- Closes the top of a vacuum valve body and carries its whole mechanism, also when hoisted.
- Datum: centre of the underside; x lengthwise, y to the rear.
- Body flange: 510 × 170 mm, opening 446 × 110, O-ring in the flange. M10 threads at x −210, −30, 30, 90, 150, 210 with y ±74, and at (±242, ±30).
- Lever bracket below: base 24 × 68 mm at x −176, two M8 screws at y ±26, 7 kN up or down. It must stay square.
- Actuator above, at x −124: four M10 screws on a 126 mm circle, on the axes; 8.5 kN.
- Bellows ring, same centre: 90 mm across, 8 thick, flush with the top; O-ring 68 × 3.5; 51 mm bore.
- The open gate rises 0.5 mm past the datum at x 0, y −48 to −14.
- 1e-8 mbar, 150 °C; 60 a year.

Blind threads from both sides set the thickness. At 20 mm, the actuator's M10 holes, 11.5 deep from above, and the bracket's M8 holes, 13 deep from below, all leave at least 7 mm of metal between air and vacuum.

The plate is 304L, plasma cut and milled. Every pocket has round corners for the cutter.

- The bracket sits in a pocket 1.5 deep and 68.1 long. That 0.1 of play keeps it square, which two screws in clearance holes would not.
- The bellows ring drops into a recess of 90.2 mm, 8 deep. The groove in its floor is 2.7 deep and squeezes the 3.5 cord by 23%.
- A hollow of 96 × 40 mm, 5 deep, gives the open gate 4.5 mm of headroom.
- Two M10 threads at the ends, on the centre line, take eye bolts outside the body's seal.

The model, in build123d:

```python
"""Bonnet plate."""

from build123d import *

FLANGE_D = 510
PORT_Z = FLANGE_D / 2
END_PLAY = 0.2
POCKET_PLAY = 0.1
TOP_Z = PORT_Z + 620
BONNET_L, BONNET_W, BONNET_CORNER, RIM_T, PLATE_T = 510, 170, 9, 16, 20
SEAM_Z = TOP_Z + RIM_T
HOOD_L, HOOD_W, HOOD_Y, HOOD_DEPTH, HOOD_R = 96, 40, -32, 5, 6  # room for the open gate under the plate
BOLT, BOLT_PITCH, BOLT_ROW, END_BOLT_X, END_BOLT_Y = 10, 60, 74, 242, 30
LIFTING_HOLES = [(-END_BOLT_X, 0), (END_BOLT_X, 0)]  # for M10 eye bolts
CLEAR = {3: 3.4, 4: 4.5, 5: 5.5, 8: 9, 10: 11}  # clearance holes
DRIVE_X = -124
FOOT_D = 146
FOOT_CIRCLE = 126
BELLOWS_BORE = 51
BASE_D = 90
BASE_T = 8
BASE_SEAL_D = 68
BASE_GROOVE_W = 4.8
BASE_GROOVE_DEPTH = 2.7
BASE_SEAT_D, BLIND_TAP = BASE_D + END_PLAY, 11.5  # in the bonnet plate
FOOT_BOLTS = [(FOOT_CIRCLE / 2 * x, FOOT_CIRCLE / 2 * y) for x, y in ((1, 0), (0, 1), (-1, 0), (0, -1))]
ROW_X = [x for x in ((i - 3.5) * BOLT_PITCH for i in range(8)) if abs(x - DRIVE_X) > FOOT_D / 2]  # none under the foot
BOLTS = [(x, s * BOLT_ROW) for s in (-1, 1) for x in ROW_X] + [(x * END_BOLT_X, y * END_BOLT_Y) for x in (-1, 1) for y in (-1, 1)]
FORK = 24
PIVOT_DROP = 51
PIVOT_BASE_L = 68
PIVOT_SCREWS = 52
PIVOT_SINK = 1.5  # the block sits in a pocket of the bonnet plate, which keeps the lever in its plane
PIVOT_X = -176
PIVOT = (PIVOT_X, SEAM_Z - PIVOT_DROP)
UP, DOWN = (Align.CENTER, Align.CENTER, Align.MIN), (Align.CENTER, Align.CENTER, Align.MAX)


def bonnet_outline():
    with BuildSketch() as outline:
        Rectangle(BONNET_L, BONNET_W)
        chamfer(outline.vertices(), BONNET_CORNER)
    return outline.sketch


with BuildPart() as plate:
    extrude(bonnet_outline(), PLATE_T)
    with BuildSketch(), Locations((0, HOOD_Y)):
        RectangleRounded(HOOD_L, HOOD_W, HOOD_R)
    extrude(amount=HOOD_DEPTH, mode=Mode.SUBTRACT)
    with BuildSketch(), Locations((PIVOT_X, 0)):
        RectangleRounded(FORK + 2 * HOOD_R, PIVOT_BASE_L + POCKET_PLAY, HOOD_R)
    extrude(amount=PIVOT_SINK, mode=Mode.SUBTRACT)
    with BuildSketch(Plane.XY.offset(PLATE_T - BASE_T)), Locations((DRIVE_X, 0)):
        Circle(BASE_SEAL_D / 2 + BASE_GROOVE_W)
        Circle(BASE_SEAL_D / 2, mode=Mode.SUBTRACT)
    extrude(amount=-BASE_GROOVE_DEPTH, mode=Mode.SUBTRACT)
    with Locations(*BOLTS):
        Hole(CLEAR[BOLT] / 2)
    with Locations(*LIFTING_HOLES):
        Hole(BOLT / 2)
    with Locations((DRIVE_X, 0, PLATE_T)):
        CounterBoreHole(BELLOWS_BORE / 2, BASE_SEAT_D / 2, BASE_T)
        with Locations(*FOOT_BOLTS):
            Cylinder(BOLT / 2, BLIND_TAP, align=DOWN, mode=Mode.SUBTRACT)
    with Locations((PIVOT[0], 0)), GridLocations(0, PIVOT_SCREWS, 1, 2):
        Cylinder(8 / 2, PIVOT_SINK + BLIND_TAP, align=UP, mode=Mode.SUBTRACT)

result = plate.part
```
